This cover closes the sensor head of a robot's front tower against showers and a 300 N shove. The datum is the centre of the tower's round foot, on its back plane, 77 mm above the tower's lowest point. The tower's flat face leans back 16.7° from a line 102.5 mm forward and 36 up. Measured up the face from that line, it has M4 threads at (±39, 215.5), (±61, 156) and (±45, 100), and 4.6 mm holes at (±27, 83). A sensor plate, its front 90 mm forward, has 3.4 mm holes at (±37, 172) and (±23, 226), heights from the datum. Its lenses look straight ahead: three at height 208, at x = -25, -4 and 25, through 12.5 mm glasses, and one at 231 through a 15 mm glass, all 1.5 mm thick. A radar looks out at 173. On top, 76.5 forward and 266 up, tilted 15° forward, sit a 19 mm button, its head 25 across and 2 high on a 1.5 mm O-ring, and twelve 5.5 mm light pips on an 18.5 mm radius. Make 200 a year.

Screws, lenses and button point in three directions, so a mould would need several slides, and 200 a year won't repay that. I have it sintered in PA12 with walls of about 3 mm, 2.8 at the flat front, then painted.

The front is an upright flat 109 mm forward, so all the glasses lie square to their lenses, each in a counterbore with a chamfer outside. The radar looks through the plain nylon wall. Four posts behind the flat take inserts for the sensor plate.

Six screws sit in deep wells, on seats 13 mm above the tower's face; two pegs place the dome first. Rain can stand in the wells, and the screws' holes open inside the foam, so a 9 mm nylon washer under each head seals its hole. Outside the screws an oval groove, 4 wide and 2 deep, holds 3 mm foam, squeezed by a third. The crown is thickened to 10 mm, with a recess for the button's head and an O-ring groove under it. The pip holes are 6.4 mm, so that twelve pips enter together despite printing errors. Whether the walls take the shove is to be tested.

CAD program (CadQuery, mm):

```python
"""Dome."""

import math
import cadquery as cq

CLEAR = {3: 3.4, 4: 4.5, 5: 5.5, 6: 6.6}
INSERT_L = {3: 5, 4: 6}
GAP = 0.3  # the pegs' taper, the play round the button's head, and how deep the glasses lie
WALL = 3


def both(points):
    """The points and their mirror images to the left."""
    return [(s * x, y) for x, y in points for s in ((1, -1) if x else (1,))]


def polar(radius, angle):
    return radius * math.cos(math.radians(angle)), radius * math.sin(math.radians(angle))


def circle_of(radius, count, start=0):
    return [polar(radius, start + k * 360 / count) for k in range(count)]


TOWER_DEPTH = 102.5
CREASE_Z = 36
FACE_TILT = 16.7
FACE = cq.Plane((0, -TOWER_DEPTH, CREASE_Z), (1, 0, 0), (0, -math.cos(math.radians(FACE_TILT)), math.sin(math.radians(FACE_TILT))))
PANEL_PLAY = 0.3
DOME_AT = 154
DOME_RIM = (74.5, 92)
DOME_RIM_H = 8
DOME_MOUTH = (64, 80)
DOME_ROWS = [
    ((-39.5, 271), (-89.5, 103), 70, 0.5, 2, 20),
    ((-59.5, 269.5), (-97.5, 112), 64, 0.47, 2.1, 25),
    ((-76.5, 266), (-103, 122), 57, 0.43, 2.3, 32),
    ((-94, 260), (-107, 132.5), 50, 0.38, 2.6, 42),
    ((-109, 248.5), (-109, 142), 43, 0.34, 2.8, 70),
]
DOME_FULL = 2.1
FLAT = cq.Plane((0, DOME_ROWS[-1][0][0], 0), (1, 0, 0), (0, -1, 0))
DOME_SCREWS, DOME_SEAT, DOME_WELL = both([(39, 215.5), (61, 156), (45, 100)]), 13, (4.8, 0.16)  # the wells' radius and flare
DOME_PEGS, PEG_D = both([(27, 83)]), 4
DOME_SEAL_LINE = (69, 85)
DOME_GROOVE = (4, 2)
DEPTH_Z, DEPTH_EYES, EYE_D, LENS_Z, LENS_D, GLASS_T = 208, (-25, -4, 25), 12.5, 231, 15, 1.5
BEZEL = 1.2  # the chamfer round each window
CARRIER_Y = -90
CARRIER_SCREWS = both([(37, 172), (23, 226)])
CROWN_TILT = 15
CROWN = cq.Plane((0, -76.5, 266), (1, 0, 0), (0, -math.sin(math.radians(CROWN_TILT)), math.cos(math.radians(CROWN_TILT))))
KEY_D = 19
KEY_HEAD = 25
KEY_SEAT = 2
PIP_R = 18.5
PIPS = 12
PIP_HOLE = 6.4  # room for all twelve pips between two printed pieces; clear silicone fills it
KEY_GROOVE = (23, 1.1)
CROWN_PAD = 10
CROWN_D = 46


def on(plane, offset=0.0):
    return cq.Workplane(plane).workplane(offset=offset)


def cones(workplane, points, bottom, top, height):
    cone = cq.Solid.makeCone(bottom, top, height)
    return workplane.pushPoints(points).eachpoint(lambda loc: cone.moved(loc), True)


def dome_section(top, bottom, half, widest, full, lean, wall):
    """An egg-shaped section of the dome, upright or leaning with the face."""
    up = cq.Vector(0, *top) - cq.Vector(0, *bottom)
    plane = cq.Plane(cq.Vector(0, *bottom) + up * widest, (1, 0, 0), cq.Vector(1, 0, 0).cross(up))
    sink = -wall * math.sin(math.radians(lean))
    inset, points = wall * math.cos(math.radians(lean)), []
    for c, s in circle_of(1, 24):
        power, high = (DOME_FULL, up.Length * (1 - widest)) if s > 0 else (full, up.Length * widest)
        r = (abs(c) ** power + abs(s) ** power) ** (-1 / power)
        points.append(plane.toWorldCoords(((half - inset) * r * c, (high - inset) * r * s, sink)))
    return cq.Wire.assembleEdges([cq.Edge.makeSpline(points, periodic=True, parameters=list(range(25)))])


def dome_body(wall=0.0):
    return cq.Workplane(obj=cq.Solid.makeLoft([dome_section(*row, wall) for row in DOME_ROWS]))


WINDOWS = [(x, DEPTH_Z, EYE_D) for x in DEPTH_EYES] + [(0, LENS_Z, LENS_D)]

well, flare = DOME_WELL
room = (
    dome_body(WALL)
    .union(on(FACE, -1).center(0, DOME_AT).ellipse(*DOME_MOUTH).extrude(DOME_RIM_H + 1))
    .cut(cones(on(FACE, -2), DOME_SCREWS, well + 1.5, well + 1.5 + 60 * flare, 60))
    .cut(on(FACE, -2).pushPoints(DOME_PEGS).circle(PEG_D).extrude(DOME_RIM_H))
    .cut(on(FLAT).pushPoints(CARRIER_SCREWS).circle(4).extrude(-(CARRIER_Y - FLAT.origin.y)))
    .cut(on(CROWN).circle(CROWN_D / 2 + 1).extrude(CROWN_PAD, both=True))
)

dome = (
    on(FACE)
    .center(0, DOME_AT)
    .ellipse(*DOME_RIM)
    .workplane(offset=DOME_RIM_H)
    .ellipse(DOME_RIM[0] - 1.5, DOME_RIM[1] - 1.5 / 2)
    .loft()
    .faces(cq.selectors.DirectionMinMaxSelector(FACE.zDir))
    .edges()
    .fillet(1.2)
    .union(dome_body())
    .cut(room)
)

dome = (
    dome.cut(cones(on(FACE, DOME_SEAT), DOME_SCREWS, well, well + 60 * flare, 60))
    .copyWorkplane(on(FACE, DOME_SEAT))
    .pushPoints(DOME_SCREWS)
    .hole(CLEAR[4], DOME_SEAT + 1)
    .union(cones(on(FACE, -WALL), DOME_PEGS, PEG_D / 2 - GAP, PEG_D / 2, WALL))
)

groove = (
    on(FACE)
    .center(0, DOME_AT)
    .ellipse(*(r + DOME_GROOVE[0] / 2 for r in DOME_SEAL_LINE))
    .ellipse(*(r - DOME_GROOVE[0] / 2 for r in DOME_SEAL_LINE))
    .extrude(DOME_GROOVE[1])
)
dome = dome.cut(groove)

for x, z, d in WINDOWS:
    dome = (
        dome.copyWorkplane(on(FLAT))
        .pushPoints([(x, z)])
        .cboreHole(d - 2, d + 0.2, GLASS_T + GAP, WALL + 1)
        .cut(cones(on(FLAT, -BEZEL), [(x, z)], d / 2, d / 2 + BEZEL, BEZEL))
    )

dome = (
    dome.copyWorkplane(on("XZ", -CARRIER_Y + INSERT_L[3] + 2))
    .pushPoints(CARRIER_SCREWS)
    .hole(3 + 1, INSERT_L[3] + 2)
    .copyWorkplane(on(CROWN, KEY_SEAT))
    .pushPoints([(0, 0)])
    .cboreHole(KEY_D + PANEL_PLAY, KEY_HEAD + 2 * GAP, 2 * KEY_SEAT, CROWN_PAD + KEY_SEAT + 1)
    .cut(
        on(CROWN, KEY_SEAT)
        .polarArray(PIP_R, 0, 360, PIPS)
        .circle(PIP_HOLE / 2)
        .extrude(CROWN_PAD + KEY_SEAT + 1, both=True)
    )
    .copyWorkplane(on(CROWN, -KEY_SEAT))
    .pushPoints([(0, 0)])
    .hole(*KEY_GROOVE)
)

result = dome
```
